In a screw actuator that swings a loader's boom, this part joins the ball nut to the push tube. Measured along the axis from the face that meets the nut's flange, the nut's 50 mm body reaches 46 mm in, and the steel tube, 65 mm outside with a 3 mm wall, begins there; the flange is 80 mm across, with six M8 screws on a 65 mm circle in two groups of three at 45 degree steps. It carries 8.3 kN in push and pull and 15 kN at the end stop, slides past a motor whose side is 68 mm from the axis, and 120 are needed a year.

Nut and tube must share one axis, or the screw will bend as it turns. Both seats are therefore turned in one piece of S235 hollow bar, which also welds readily to the tube.

The 50 mm bore is 46 mm deep and guides the whole nut body. Behind it a 65.3 mm socket takes 24 mm of the tube. Its 0.3 mm of play would still let the tube lean by 0.3 / 24, or 12.5 mm in a metre, so a fixture must hold the tube in line with the bore while it is tacked and welded. The rim's outer edge is bevelled by 2 mm, which leaves a flat almost 5 mm wide round the tube for a fillet weld.

The outside is 80 mm, like the nut's flange, and clears the motor by 28 mm. An M8 thread on the 65 mm circle then has 3.5 mm of metal on both sides. Push goes through the flange's face; in pull each of the six screws takes 8.3 / 6 = 1.4 kN, or 2.5 kN at the end stop, and holes tapped 20 mm deep are ample for that.

The model, in CadQuery:

```python
"""Nut boss."""

from math import cos, radians, sin
import cadquery as cq

PITCH = {3: 0.5, 4: 0.7, 5: 0.8, 6: 1, 8: 1.25, 10: 1.5, 12: 1.75}
TAP_DRILL = {3: 2.5, 4: 3.3, 5: 4.2, 6: 5, 8: 6.8, 10: 8.5, 12: 10.2}
BOTH = (-1, 1)
SWING_NUT_D = 50
SWING_NUT_PCD = 65
SWING_NUT_FLANGE = 14
SWING_NUT_L = 60
BOSS_D = 80
BOSS_L = 70
BOSS_SEAT = SWING_NUT_L - SWING_NUT_FLANGE
PUSH_D = 65

SWING_NUT_BOLTS = [(SWING_NUT_PCD / 2 * sin(radians(a)), i * SWING_NUT_PCD / 2 * cos(radians(a))) for i in BOTH for a in (-45, 0, 45)]


def tapped(d, depth):
    """Blind threads, drilled three pitches deeper."""
    core, drilled = TAP_DRILL[d], depth + 3 * PITCH[d]
    return turned((0, 0), (d, 0), (d, depth), (core, depth), (core, drilled), (0, drilled + 0.3 * core))


def turned(*profile):
    """Revolves (diameter, z) corners about z."""
    return (
        cq.Workplane("XZ")
        .polyline([(d / 2, z) for d, z in profile])
        .close()
        .revolve(360, (0, 0, 0), (0, 1, 0))
    )


PUSH_FIT = PUSH_D + 0.3
BOSS_OUTSIDE = [(BOSS_D - 2, 0), (BOSS_D, 1), (BOSS_D, BOSS_L - 2), (BOSS_D - 4, BOSS_L)]
BOSS_INSIDE = [(SWING_NUT_D + 1, 0), (SWING_NUT_D, 0.5), (SWING_NUT_D, BOSS_SEAT), (PUSH_FIT, BOSS_SEAT), (PUSH_FIT, BOSS_L - 0.5), (PUSH_FIT + 1, BOSS_L)]
BOSS_TAP = 20

piece = turned(*BOSS_OUTSIDE, *BOSS_INSIDE[::-1])
tap = tapped(8, BOSS_TAP)
for x, y in SWING_NUT_BOLTS:
    piece = piece.cut(tap.translate((x, y, 0)))

result = piece
```
